A soft robot hand is glued to this plate, which joins it to the drive tower below. Take x to the thumb side and y to the back, from the plate's centre. The wrist is a 65 x 38 mm oval centred at (4, -12.5). Nine upright 2 mm tendon tubes pass at (-31, -16), (-28, -25), (-20, -30), (-11, -33), (-1, -34), (9, -34), (19, -33), (28, -30) and (39, -16). A tube guide with a 6.2 mm shank enters from below at (36, -25). Underneath are a central support ring, 42 mm across, and four 12.7 mm spacers tapped M4 at 65 mm radius, the first 19.5° clockwise from the front and the others at 90° steps. The tendons press the hand down with up to 200 N, centred near y = -27.5. It works indoors, the tubes below should be visible, and ten are made a year.

The tubes are to be seen and no tooling is justified for ten plates, so this is 3 mm clear acrylic, laser-cut.

The load centre lies about 6.5 mm in front of the support ring's edge. Over a width equal to the 65 mm wrist, the bending stress is 6 x 200 x 6.5 / (65 x 9) = 13 MPa. That is enough to make stress left by the laser matter, so the plate is annealed.

Nine 2.6 mm holes let the tubes drop through with 0.3 mm all round, and a 6.5 mm hole takes the guide. Four 4.5 mm holes take the M4 screws. The centre stays uncut, which leaves a whole face on the support ring and nearly all of the face under the adhesive. At 152.4 mm across, the plate has 9 mm of material outside each M4 hole.

CAD program (CadQuery, mm):

```python
"""Hand plate."""

import math
import cadquery as cq

PLATE_D, PLATE_T = 152.4, 3
SPACER_R = 65
SPACER_AZIMUTH = -19.5
SPACERS = 4
M4_CLEAR = 4.5
TUBE_HOLE = 2.6
FAR_DRIVE = 6  # its tube crosses the gap from front to back, over a fairlead in each top plate
FAIRLEAD_HOLE = 6.5
WRIST_HOLE_INSET = 2
WRIST_HOLE_SHARE = 0.052
PALM_HEM = (-33, 41, -36, 11, 2.6)  # x from, x to, palm side, back, fullness
TENDONS = [  # from the little finger's side: name, drive
    ("little flexor", 2),
    ("thumb opposer", 8),
    ("ring knuckle", 7),
    ("ring flexor", 3),
    ("middle knuckle", 4),
    ("middle flexor", 9),
    ("index knuckle", 0),
    ("index flexor", 1),
    ("thumb adductor", 6),
    ("thumb flexor", 5),
]


def polar(radius, azimuth):
    return radius * math.sin(math.radians(azimuth)), -radius * math.cos(math.radians(azimuth))


SPACER_HOLES = [polar(SPACER_R, SPACER_AZIMUTH + 360 / SPACERS * i) for i in range(SPACERS)]


def oval(a, b, n, shares):
    """Points at these shares of the way round an oval of fullness n, from the middle of its back."""

    def spot(t):
        r = (abs(math.sin(t)) ** n + abs(math.cos(t)) ** n) ** (-1 / n)
        return r * a * math.sin(t), r * b * math.cos(t)

    turns = [math.tau * i / 360 for i in range(361)]
    fine = [spot(t) for t in turns]
    run = [0]
    for p, q in zip(fine, fine[1:]):
        run.append(run[-1] + math.dist(p, q))
    for share in shares:
        i = max(j for j, length in enumerate(run) if length <= share * run[-1])
        yield spot(turns[i] + turns[1] * (share * run[-1] - run[i]) / (run[i + 1] - run[i]))


def wrist(inset, shares):
    """Points round the wrist at the glove's hem, set in from it."""
    x0, x1, y0, y1, n = PALM_HEM
    return [((x0 + x1) / 2 + u, (y0 + y1) / 2 + v) for u, v in oval((x1 - x0) / 2 - inset, (y1 - y0) / 2 - inset, n, shares)]


WRIST_HOLES = wrist(WRIST_HOLE_INSET, [0.5 + WRIST_HOLE_SHARE * (4.5 - i) for i in range(len(TENDONS))])
FAR_TENDON = [k for _, k in TENDONS].index(FAR_DRIVE)
PLATE_HOLES = [  # diameter, centres
    (TUBE_HOLE, [at for i, at in enumerate(WRIST_HOLES) if i != FAR_TENDON]),
    (FAIRLEAD_HOLE, [WRIST_HOLES[FAR_TENDON]]),
    (M4_CLEAR, SPACER_HOLES),
]

result = cq.Workplane("XY").circle(PLATE_D / 2).extrude(PLATE_T)
for d, centres in PLATE_HOLES:
    result = result.faces(">Z").workplane(origin=(0, 0, PLATE_T)).pushPoints(centres).hole(d)
```
